Design the right-hand end panel of a swing-out tray in a tool box; 100,000 are needed each year. Work from the tray's centreline and the underside of its floor, with the inner side positive. The panel closes a sheet trough 77.3 mm wide inside, with 1 mm corners, a 0.6 mm floor and hems, open by 1.4 mm, that close 44 mm up the outer wall and 59 mm up the inner. Two links pivot at (28.2, 20.5) and (5.7, 20.5) mm and a lid at (-31.75, 36) mm, each on a rivet with a 4 mm tail and a spacer 14 mm across. The shut lid's underside slopes at 9°, from 49.3 mm high at the outer side to 61.5 mm at the inner, and must come to rest on this panel near its inner side. A link pulls with up to 125 N and the lid with 43 N.

Three rivets load this panel off its face, so it is 1 mm DC01, pressed as a shallow pan. Flanges 18 mm deep run along the floor and both walls and give room for spot welds.

The trough's corners are tight, so the blank is notched and each flange is folded singly instead of drawing a closed corner. Reliefs 1 mm wide part the floor flange from the sides. The side flanges reach into the trough's hems and stop below their folds.

The top edge follows the lid but falls 1 mm away toward the hinge. Otherwise the lid could land beside its own pivot and stay raised at the far side. A 2.4 mm lip turns this edge inward.

A bead 0.8 mm high stiffens the face. It is broken by flat lands 15 mm across wherever it meets a pivot, so the 14 mm spacers seat squarely. Only the lid's land is cut short: the outer bend starts 2.7 mm from the hole's centre, so that spacer overhangs the bend and seats on the other 9.7 mm of its width. All three 4 mm holes are pierced after forming.

The model, in FreeCAD:

```python
"""Right tray end."""

import FreeCAD as App
import Part
from FreeCAD import Vector
from math import cos, radians, sin, tan

T, END_T = 0.6, 1  # shells, and the ends that carry the rivets
HEM_R = 0.7
SUNK, BEAD_TOP = 0.8, 1.2  # depth of the pressed panels and beads, and a bead's crown
SLOPE = 50  # their walls, from the press stroke
WIDTH = 160
BASE_H = 105
END_R = 4.2
END_DEPTH = 18  # weld flanges, which lap the shells' walls and floors by 11 or more
TRAY_LIP = 2.4
LIP_R = 2
NOTCH_W, NOTCH_TOP = 1, 3.6  # a tray end's flanges are folded singly: reliefs part the floor flange from the sides
HINGE_EASE = 1  # a tray end falls away from the shut lid toward the hinge, so that the lid lands at the ridge
TRAY_BORDER, TRAY_BORDER_TOP = 7.5, 10  # inside the bead of a tray end, from its edge
CLEAR_D = 17
TRAY_W, INNER_H, OUTER_H, TRAY_R = 78.5, 60.5, 45, 1
RELIEF = 0.5
LINK_L = 72
SWING = 29
PIVOT_YS, PIVOT_Z = (47.5, 70), 62.5
TAIL_D = 4
LID_T = 0.8
LID_TOP = 15
HINGE_IN, HINGE_Z = 7.5, 36
ROOF = 9
PANEL_R = 2.5
TRAY_BEND = TRAY_R + T
HEM_BEND = HEM_R + T
REACH, RISE = LINK_L * sin(radians(SWING)), LINK_L * cos(radians(SWING))
TRAY_SHUT = (WIDTH - TRAY_W) / 2
HINGE_Y = HINGE_IN - TRAY_W / 2
TRAY_HOLES = [(TRAY_SHUT + REACH - y, PIVOT_Z + RISE - BASE_H) for y in PIVOT_YS] + [(HINGE_Y, HINGE_Z)]
SIDE_FLANGES = [(side, radius + RELIEF, high - HEM_BEND - RELIEF) for side, radius, high in ((-1, END_R, OUTER_H), (1, LIP_R, INNER_H))]  # side, relief, top edge
NOTCH_YS = [side * (TRAY_W / 2 - T - radius - NOTCH_W / 2) for side, radius, _ in SIDE_FLANGES]

half = TRAY_W / 2 - T


def roof(y, below=0):
    """Height of the shut lid's underside over the tray's floor."""
    return HINGE_Z + (LID_TOP - LID_T - below) / cos(radians(ROOF)) + (y - HINGE_Y) * tan(radians(ROOF))


def tray_outline(half, floor, below):
    corners = [(-half, floor), (half, floor), (half, roof(half, below)), (-half, roof(-half, below + HINGE_EASE))]
    return Part.makePolygon([Vector(x, y, 0) for x, y in corners + corners[:1]])


def panel(grow, z):
    """Rounded outline of the field inside the bead, grown all round."""
    sharp = tray_outline(half - TRAY_BORDER, T + TRAY_BORDER, TRAY_BORDER_TOP)
    outline = sharp.makeOffset2D(-PANEL_R / 2).makeOffset2D(PANEL_R / 2 + grow)
    return outline.translated(Vector(0, 0, z))


def tray_end_form(skin):
    """All that lies behind the outer or inner face of a tray's right end."""
    outline = tray_outline(half - skin, T + skin, skin).translated(Vector(0, 0, -skin))
    form = Part.Face(outline).extrude(Vector(0, 0, skin - END_DEPTH))
    front = [e for e in form.Edges if e.CenterOfMass.z > -skin - 0.01]
    form = form.makeFillet(END_R - skin, [e for e in front if e.CenterOfMass.x < skin - half + 0.01])
    front = [e for e in form.Edges if e.CenterOfMass.z > -skin - 0.01]
    ridge = [e for e in front if e.CenterOfMass.x > half - skin - 0.01]
    top = max(form.Faces, key=lambda f: f.CenterOfMass.y)
    rim = [e for e in top.Edges if e.CenterOfMass.z > 0.01 - END_DEPTH]
    form = form.makeFillet(LIP_R - skin, rim + ridge)

    # the floor flange's bend
    radius = LIP_R - skin
    x = NOTCH_YS[0]
    start = Vector(x, T + skin, -LIP_R)
    middle = Vector(x, T + LIP_R - radius * cos(radians(45)), -LIP_R + radius * sin(radians(45)))
    stop = Vector(x, T + LIP_R, -skin)
    corner = Vector(x, T + skin, -skin)
    bend = Part.Wire([
        Part.Arc(start, middle, stop).toShape(),
        Part.LineSegment(stop, corner).toShape(),
        Part.LineSegment(corner, start).toShape(),
    ])
    form = form.cut(Part.Face(bend).extrude(Vector(NOTCH_YS[1] - NOTCH_YS[0], 0, 0)))

    # the sloping walls shift to keep the sheet's thickness
    shift = skin * tan(radians(90 - SLOPE) / 2)
    run = SUNK * tan(radians(SLOPE))
    bead = Part.makeLoft([panel(BEAD_TOP + run - shift, -skin), panel(BEAD_TOP - shift, SUNK - skin)], True, True)
    field = Part.makeLoft([panel(shift - run, -skin), panel(shift, SUNK - skin)], True, True)
    form = form.fuse(bead).cut(field)

    for x, y in TRAY_HOLES:
        clearance = Part.makeCone(CLEAR_D / 2 + shift - run, CLEAR_D / 2 + shift, SUNK, Vector(x, y, -skin))
        form = form.cut(clearance)
    return form.removeSplitter()


end = tray_end_form(0).cut(tray_end_form(END_T))
end = end.cut(
    Part.makeBox(
        2 * (half - LIP_R), OUTER_H, END_DEPTH,
        Vector(LIP_R - half, OUTER_H / 2, -TRAY_LIP - END_DEPTH),
    )
)

# the side flanges run from the shell's bends to its hems
for (side, radius, top), notch in zip(SIDE_FLANGES, NOTCH_YS):
    for y in (TRAY_BEND - END_DEPTH, top):
        relief = Part.makeBox(2 * radius, END_DEPTH, END_DEPTH, Vector(side * half - radius, y, -END_DEPTH))
        end = end.cut(relief)

    left, right = notch - NOTCH_W / 2, notch + NOTCH_W / 2
    shoulder = NOTCH_TOP - NOTCH_W / 2
    sides = Part.makePolygon([
        Vector(left, shoulder, 0),
        Vector(left, 0, 0),
        Vector(right, 0, 0),
        Vector(right, shoulder, 0),
    ])
    crown = Part.Arc(Vector(right, shoulder, 0), Vector(notch, NOTCH_TOP, 0), Vector(left, shoulder, 0)).toShape()
    slot = Part.Face(Part.Wire(sides.Edges + [crown])).extrude(Vector(0, 0, -END_DEPTH))
    end = end.cut(slot)

for x, y in TRAY_HOLES:
    end = end.cut(Part.makeCylinder(TAIL_D / 2, 2 * END_DEPTH, Vector(x, y, -END_DEPTH)))

result = end.removeSplitter()
Part.show(result)
```
